This is the middle leg of the core in a 250 kVA, 60 Hz three-phase transformer. It carries the flux of one phase, at 7.7 V a turn, through a coil and into the yokes above and below. Loss and hum must stay low. It works in hot oil.

Measured from the limb's centre:

- The yokes' inner edges are 190 mm up and down. Each yoke is 160 mm deep: 120 mm high over the middle 120 mm of that depth, and a centred 90 mm in the outer 20 mm at either face.
- Each yoke has a vee with 45° flanks for the limb. Its root is 245 and 255 mm out in turn, changing every two sheets; the drawing simplifies this to every 10 mm of depth.
- The coil's former has a bore of 166 mm in depth by 126 mm across, with inside corners of 20 mm radius. It needs 3 mm of packing on all four sides.

Clamps on the yokes hold the core together, and the top yoke is fitted after the coil. 300 limbs a year.

Flux sets the section. Two widths of sheet, 120 mm over a 120 mm stack and 90 mm out to 160 mm, make 18,000 mm². With about 97% of that steel, the limb runs at 7.7 / (4.44 × 60 × 0.0175) = 1.65 T. The middle stack alone, 14,400 mm², would reach 2.07 T and saturate.

The step also lets the limb into the former. A plain 160 × 120 mm corner would lie 24 mm from the centre of the former's 20 mm corner, and cut into it.

The limb is sheared from grain-oriented strip, which loses least when flux runs along its length. Both ends come to a 45° point, so the flux turns into the yokes at the mitre and stays along the grain on either side.

The points shift by 5 mm either way every two sheets, which makes the limb 490 and 510 mm long in turn. Each joint is thus lapped by 10 mm, and the flux can pass a gap through the neighbouring sheets. The program draws the shift in books of 10 mm; stacked so, most sheets would lie between others cut alike, with no lap beside them. No bolt holes narrow the path.

The part in CadQuery (millimetres):

```python
"""Centre limb."""

import cadquery as cq

WINDOW_H = 380
PACKETS = ((120, 120), (90, 160))  # width and stack of the core's steps
BOOK_T, CORE_LAP = 10, 10
LIMB_W, STACK = PACKETS[0][0], PACKETS[-1][1]


def core_strip(corners):
    """A stepped stack of mitred sheets that lie square to x; corners(shift) are the widest sheet's, as (y, z), with its mitres shifted toward the window.
    The mitres change sides, so that limb and yoke lap: drawn book by book, where the stacker changes every two sheets."""
    length = WINDOW_H + 2 * LIMB_W
    steps = cq.Workplane("XY")
    for width, stack in PACKETS:
        steps = steps.union(cq.Workplane("XY").box(stack, width, length - LIMB_W + width))
    strip = cq.Workplane("XY")
    for k in range(STACK // BOOK_T):
        book = (
            cq.Workplane("YZ", origin=(k * BOOK_T - STACK / 2, 0, 0))
            .polyline(corners((-1) ** k * CORE_LAP / 2))
            .close()
            .extrude(BOOK_T)
        )
        strip = strip.union(book)
    return strip.intersect(steps)


w, h = LIMB_W / 2, WINDOW_H / 2

result = core_strip(lambda s: [(-w, s - h), (0, s - h - w), (w, s - h), (w, h - s), (0, h - s + w), (-w, h - s)])
```
